Needed: the knob with which a gardener sets the cutting height of a robotic mower, and reads it from above.

It sits on a vertical stem. With the console's top face as zero, a sealing collar 25.4 mm across stands up to 4.9 mm round the stem. The stem itself is 16 mm in diameter, with a flat 6.8 mm from its axis, and runs from 5 to 14 mm. Its end takes a 2.9 mm tapping screw. A raised ring of height marks, 1.4 mm high, begins at 35.5 mm radius. Seen from above, the stem's flat always faces a quarter turn clockwise from the mark that applies.

The knob turns through 320° in clicks that take about 0.4 N m; a forceful user may reach 2 N m. It must go on in one position only, and the screw should be hidden under a label of 54 mm. Wet or gloved hands, full sun, hosing. 20,000 a year.

At 68 mm across, the dial nearly fills the ring of marks, and a click of 0.4 N m takes only 0.4 / 0.034 = 12 N at the rim. I mould it in ASA, which keeps its colour in the sun. Forty-eight flutes give wet fingers a hold.

It is a shell, open below, 18.5 mm high, with a top 2.5 mm thick. The top carries the torque from the rim to a central hub 21.4 mm across: 2 N m puts only 2000 / (2π × 10.7² × 2) = 1.4 MPa of shear in the 2 mm left under the label. Six ribs stiffen it against a push on the rim. The hub's bore has the stem's flat, with 0.1 mm of room, so the pointer cannot be fitted wrongly. The hub ends 0.3 mm above the sealing collar, and the skirt runs 1 mm above the console.

The screw clamps a 2 mm floor onto the stem's end, with its head in a 16 mm pocket. A recess 0.5 mm deep takes the label over it. Beyond a land of 0.5 mm, a tapered groove of the same depth runs 2.5 mm towards the rim as the pointer.

CAD program (CadQuery, mm):

```python
"""Height dial, about the stem's axis, with the skirt's lower edge at z = 0, which is 1 mm above the console's top face.

DIAL_Z, DIAL_SEAT_Z and DIAL_TOP are heights above the ground, where the console's top face lies at 188.5.
"""

import math
import cadquery as cq

SMALL_CLEAR = 3.2
DIAL_SEAT_Z = 202.5
DIAL_STEM = (16, 6.8)
LABEL_D, LABEL_T = 54, 0.5
DIAL_D, DIAL_Z, DIAL_TOP, FLUTES = 68, 189.5, 208, 48


def narrowing(length, draft):
    """How far a drafted face moves inward over a length."""
    return length * math.tan(math.radians(draft))


r, h = DIAL_D / 2, DIAL_TOP - DIAL_Z
seat = DIAL_SEAT_Z - DIAL_Z

# half a section (radius, height), with the boss around the stem
dial = (
    cq.Workplane("XZ")
    .polyline([
        (0, h), (r - 3.5, h), (r - 0.8, h - 2), (r, 0), (r - 3, 0), (r - 3.7, h - 3.6), (r - 5, h - 2.5),
        (21.4 / 2, h - 2.5), (21.4 / 2 - narrowing(h - 2.5 - 4.2, 1), 4.2), (0, 4.2),
    ])
    .close()
    .revolve(360, (0, 0, 0), (0, 1, 0))
)

# flutes, widening upward
flute = cq.Solid.makeCone(2.6 / 2, 2.6 / 2 + narrowing(h - 1, 3), h - 1, cq.Vector(0, 0, 1.5))
flutes = cq.Workplane("XY").polarArray(r + 0.3, 0, 360, FLUTES).eachpoint(lambda loc: flute.moved(loc))
dial = dial.cut(flutes)

# ribs from the boss to the skirt, 1.4 thick at the root
rib_l, rib_t, rib_h = r - 3 - 10, 1.4, h - 2.4 - 6
slim = 2 * narrowing(rib_h, 0.6)
rib = (
    cq.Workplane("XY", origin=(0, 0, 6))
    .rect(rib_l - slim, rib_t - slim)
    .workplane(offset=rib_h)
    .rect(rib_l, rib_t)
    .loft(ruled=True)
    .val()
)
ribs = cq.Workplane("XY").polarArray(10 + rib_l / 2, 0, 360, 6).eachpoint(lambda loc: rib.moved(loc))
dial = dial.union(ribs)

# the stem's socket, a round with one flat
stem_r, flat = (DIAL_STEM[0] + 0.25) / 2, DIAL_STEM[1] + 0.1
flat_y = math.sqrt(stem_r**2 - flat**2)
socket = (
    cq.Workplane("XY", origin=(0, 0, 4.2))
    .moveTo(flat, flat_y)
    .threePointArc((-stem_r, 0), (flat, -flat_y))
    .close()
    .extrude(seat - 4.2, taper=0.6)
)
dial = dial.cut(socket)

# the screw's hole and the recess for its head
dial = dial.cut(cq.Workplane("XY", origin=(0, 0, seat - 1)).circle(SMALL_CLEAR / 2).extrude(4))
head_h = h - seat - 2
dial = dial.cut(
    cq.Workplane(obj=cq.Solid.makeCone(16 / 2 - narrowing(head_h, 1), 16 / 2, head_h, cq.Vector(0, 0, seat + 2)))
)

# the label's recess
dial = dial.cut(cq.Workplane("XY", origin=(0, 0, h - LABEL_T)).circle((LABEL_D + 0.4) / 2).extrude(LABEL_T))

# the pointer
pointer = (
    cq.Workplane("XY", origin=(0, 0, h - LABEL_T))
    .polyline([(1.6, LABEL_D / 2 + 0.7), (0.2, r - 3.8), (-0.2, r - 3.8), (-1.6, LABEL_D / 2 + 0.7)])
    .close()
    .extrude(LABEL_T)
)
dial = dial.cut(pointer)

result = dial
```
